On each side of a drone's camera mount a strut props the camera at the angle the crew has chosen. Its lower end hangs in a damper made of two gel halves, each with a 25 mm flange and a 14 mm neck 2 mm long; the necks enter from both faces and should meet. An M4 camera screw with a 9 mm washer must clamp the strut anywhere from 43 to 105 mm from the damper's axis. The strut lies flat against the camera's other link and pushes or pulls with up to 80 N along its length. Each aircraft has one on either side, so 400 a year are required, for outdoor use.

This is a flat strut with a long adjustment, so I rout it from phenolic sheet. The gel necks settle the thickness at 4 mm.

The lower end is a 27 mm disc with a 14 mm hole. It backs the whole 25 mm gel flange with 1 mm to spare. Fillets of 60 mm radius lead from the disc into a 16 mm wide bar.

The slot is 4.6 mm wide, free for an M4 screw, and its end centres lie at 43 and 105 mm. It leaves a strip of 5.7 mm on each side, so the 9 mm washer bears on both. At 80 N the two strips see only 80 / (2 x 5.7 x 4) = 1.8 MPa.

The link has no countersinks or steps. Turned over, the same piece serves the other side.

The model, in CadQuery:

```python
"""Front link. Drawn upright. The camera's front M4 screw clamps in the slot."""

import math

import cadquery as cq

GEL_NECK = 14
LINK_T, LINK_W, BOSS_D, FLARE_R = 4, 16, 27, 60
FRONT_SLOT, FRONT_SLOT_W = (43, 105), 4.6

low, high = FRONT_SLOT
half_w, boss_r = LINK_W / 2, BOSS_D / 2

# Each flare is tangent to a side of the link and to the boss.
flare_x = half_w + FLARE_R
flare_y = math.sqrt((boss_r + FLARE_R) ** 2 - flare_x**2)
boss_x = flare_x * boss_r / (boss_r + FLARE_R)
boss_y = flare_y * boss_r / (boss_r + FLARE_R)

result = (
    cq.Workplane("XY")
    .moveTo(-half_w, flare_y)
    .lineTo(-half_w, high)
    .threePointArc((0, high + half_w), (half_w, high))
    .lineTo(half_w, flare_y)
    .tangentArcPoint((boss_x, boss_y), relative=False)
    .threePointArc((0, -boss_r), (-boss_x, boss_y))
    .tangentArcPoint((-half_w, flare_y), relative=False)
    .close()
    .moveTo(0, (low + high) / 2)
    .slot2D(high - low + FRONT_SLOT_W, FRONT_SLOT_W, 90)
    .moveTo(0, 0)
    .circle(GEL_NECK / 2)
    .extrude(LINK_T)
)
```
